Design the front cover of a quadcopter's body. It keeps rain off the electronics and lets a parachute out through its roof.

- Datum: the parachute launcher's axis, at the height of the rim that the cover stands on.
- Outline at the rim: 124 mm wide, straight sides, 45° faces, and a nose of 52 mm radius whose tip lies 39 mm ahead.
- A battery bay follows 129.5 mm behind; its roof is 149 mm up, and the surfaces run flush. Its end steps in and reaches 3 mm under the cover's edge, with foam tape in the 1 mm gap between.
- M3 threads in the rim: both sides, 24 and 122 mm behind, 5 mm up.
- Launcher: 67 mm across, top at 159 mm. A snap-on cap closes it and must come off upward.
- Webbing, 6 × 2 mm, leaves the launcher 23° to port of straight back, and is lifted out by the canopy.
- A 14 mm post, 114 mm behind, passes the roof in a grommet for an 18 mm hole.
- A satellite receiver, 44 × 44 × 12 mm, sits under the roof 78 mm behind and needs a clear view of the sky.
- Sun and rain; 200 a year.

Radio must pass, and sun and rain act on it for years, so the cover is of ASA. Injection moulding forms the outer skin, the receiver's cradle and the cap's seat in one piece, which a formed sheet could not.

The wall is 1.3 mm thick and leans inward by 0.5°, so that it leaves the mould. The roof's edge has a 3 mm radius. Under the roof, a low frame 2.5 mm deep locates the receiver.

Round the launcher stands a collar, 71 mm across and 11 mm high. A groove at its foot, with a 35° ramp above, holds the cap's catches and lets them slide off. At the back the collar is whole over 30°, to lead the melt down from the gate on its rim. The groove is an undercut 0.8 mm deep, so the mould needs slides there, and at the side holes too unless they are drilled.

The webbing lies in a notch 7 mm wide at its sill, 4 mm over the roof. The notch is open at the top and flares by 4°, so the strap lifts out freely. Four 3.4 mm holes take the side screws.

The part in CadQuery (millimetres):

```python
"""Nose shell. The origin lies 176 mm behind the launcher's axis, at the height of the rim; the nose points to -y."""

from math import radians, sqrt, tan
import cadquery as cq

BODY_W = 124
BODY_L = 430
NOSE_R, CORNER_R = 52, 4
FRONT_FRAMES = (-126, -62)
BRIDLE_Y = FRONT_FRAMES[1]
SHELL_H, SHELL_WALL, ROOF_R = 149, 1.3, 3
DRAFT = 0.5  # the shells' walls lean inward by this angle
SEAM = 0.2
BAY_Y = 21
BAY_L = 135
NOSE_SCREWS = (-152, -54)
SHELL_SCREW_Z = 5
CHUTE_Y = -176
CHUTE_D = 67
NOTCH_ANGLE = 67
NOTCH_W = 7
NOTCH_SILL = 4
NOTCH_FLARE = 4
GROMMET_HOLE = 18
COLLAR_D, COLLAR_RISE = 71, 11
CAP_D = 75
CATCH_BARB = 0.8
CATCH_RAMP = 35
GROOVE_H = 2.5
RAMP_TOP = GROOVE_H + CATCH_BARB / tan(radians(CATCH_RAMP))
GNSS, GNSS_Y = (44, 44, 12), (-98, 150)
CLEAR = {2: 2.4, 2.5: 2.9, 3: 3.4, 4: 4.5, 5: 5.5}


def lean(height):
    """How far a moulded wall leans over that height."""
    return height * tan(radians(DRAFT))


def body_plan(inset=0):
    """The outline that hub and shells share: straight sides, faces at 45 degrees and a round nose and tail."""
    apex, half = BODY_L / 2 + NOSE_R * (sqrt(2) - 1) - inset * sqrt(2), BODY_W / 2 - inset
    shoulders = [(half, half - apex), (half, apex - half), (-half, apex - half), (-half, half - apex)]
    return (
        cq.Sketch()
        .polygon([(0, -apex), *shoulders[:2], (0, apex), *shoulders[2:], (0, -apex)])
        .vertices("<Y or >Y")
        .fillet(NOSE_R - inset)
        .reset()
        .vertices("<X or >X")
        .fillet(CORNER_R - inset)
        .reset()
    )


ROOF_IN = SHELL_H - SHELL_WALL


def body_skin(inset=0):
    return (
        cq.Workplane("XY")
        .placeSketch(body_plan(inset))
        .extrude(SHELL_H - inset, taper=DRAFT)
        .faces(">Z")
        .edges()
        .fillet(max(ROOF_R - inset, 0.5))
    )


def nose_side():
    """Everything in front of the leaning plane in which the bay meets the nose."""
    y = BAY_Y - BAY_L / 2 - SEAM
    return (
        cq.Workplane("YZ")
        .polyline([
            (y - lean(SHELL_H), -SHELL_H),
            (y + lean(2 * SHELL_H), 2 * SHELL_H),
            (-BODY_L, 2 * SHELL_H),
            (-BODY_L, -SHELL_H),
        ])
        .close()
        .extrude(BODY_W, both=True)
    )


def end_shell():
    """Wall, roof and the cradle of a satellite receiver."""
    screws = (
        cq.Workplane("YZ")
        .pushPoints([(y, SHELL_SCREW_Z) for y in NOSE_SCREWS])
        .circle(CLEAR[3] / 2)
        .extrude(BODY_W, both=True)
    )
    cradle = (
        cq.Workplane("XY", origin=(0, GNSS_Y[0], ROOF_IN - 2.5))
        .rect(GNSS[0] + 2.6, GNSS[1] + 2.6)
        .rect(GNSS[0] + 0.4, GNSS[1] + 0.4)
        .extrude(3)
    )
    return body_skin().cut(body_skin(SHELL_WALL)).intersect(nose_side()).cut(screws).union(cradle)


def bridle_notch(top, width=NOTCH_W):
    """Open at the top, so that the opening canopy lifts the bridle out. The origin is on the roof, in the launcher's axis."""
    flare = (top - NOTCH_SILL) * tan(radians(NOTCH_FLARE))
    inner, outer = CHUTE_D / 2 - 2, CAP_D / 2 + 1
    return (
        cq.Workplane("XY", origin=(0, 0, top))
        .workplane(invert=True)
        .center((inner + outer) / 2, 0)
        .rect(outer - inner, width + 2 * flare)
        .extrude(top - NOTCH_SILL, taper=NOTCH_FLARE)
        .rotate((0, 0, 0), (0, 0, 1), NOTCH_ANGLE)
    )


def roof_hole(y, d):
    return cq.Workplane("XY", origin=(0, y, ROOF_IN)).circle(d / 2).extrude(SHELL_WALL)


def make_nose_shell():
    bore, r, top = CHUTE_D / 2 + 0.15, COLLAR_D / 2, SHELL_H + COLLAR_RISE
    foot, rim = (bore + lean(top - ROOF_IN), ROOF_IN), r - lean(COLLAR_RISE)
    # round the parachute launcher, with a groove for the cap's catches
    collar = (
        cq.Workplane("XZ")
        .polyline([
            foot,
            (r - CATCH_BARB, ROOF_IN),
            (r - CATCH_BARB, SHELL_H + GROOVE_H),
            (r, SHELL_H + RAMP_TOP),
            (rim, top - 1),
            (r - 0.7, top),
            (bore, top),
        ])
        .close()
        .revolve(360, (0, 0), (0, 1))
    )
    # at the back it is whole, and leads the melt
    back = (
        cq.Workplane("XZ")
        .polyline([foot, (r + 0.1, ROOF_IN), (rim + 0.05, top), (bore, top)])
        .close()
        .revolve(30, (0, 0), (0, 1))
        .rotate((0, 0, 0), (0, 0, 1), 75)
    )
    return (
        end_shell()
        .cut(roof_hole(CHUTE_Y, 2 * bore + 0.5))
        .union(collar.union(back).translate((0, CHUTE_Y, 0)))
        .cut(bridle_notch(COLLAR_RISE).translate((0, CHUTE_Y, SHELL_H)))
        .cut(roof_hole(BRIDLE_Y, GROMMET_HOLE))
    )


result = make_nose_shell()
```
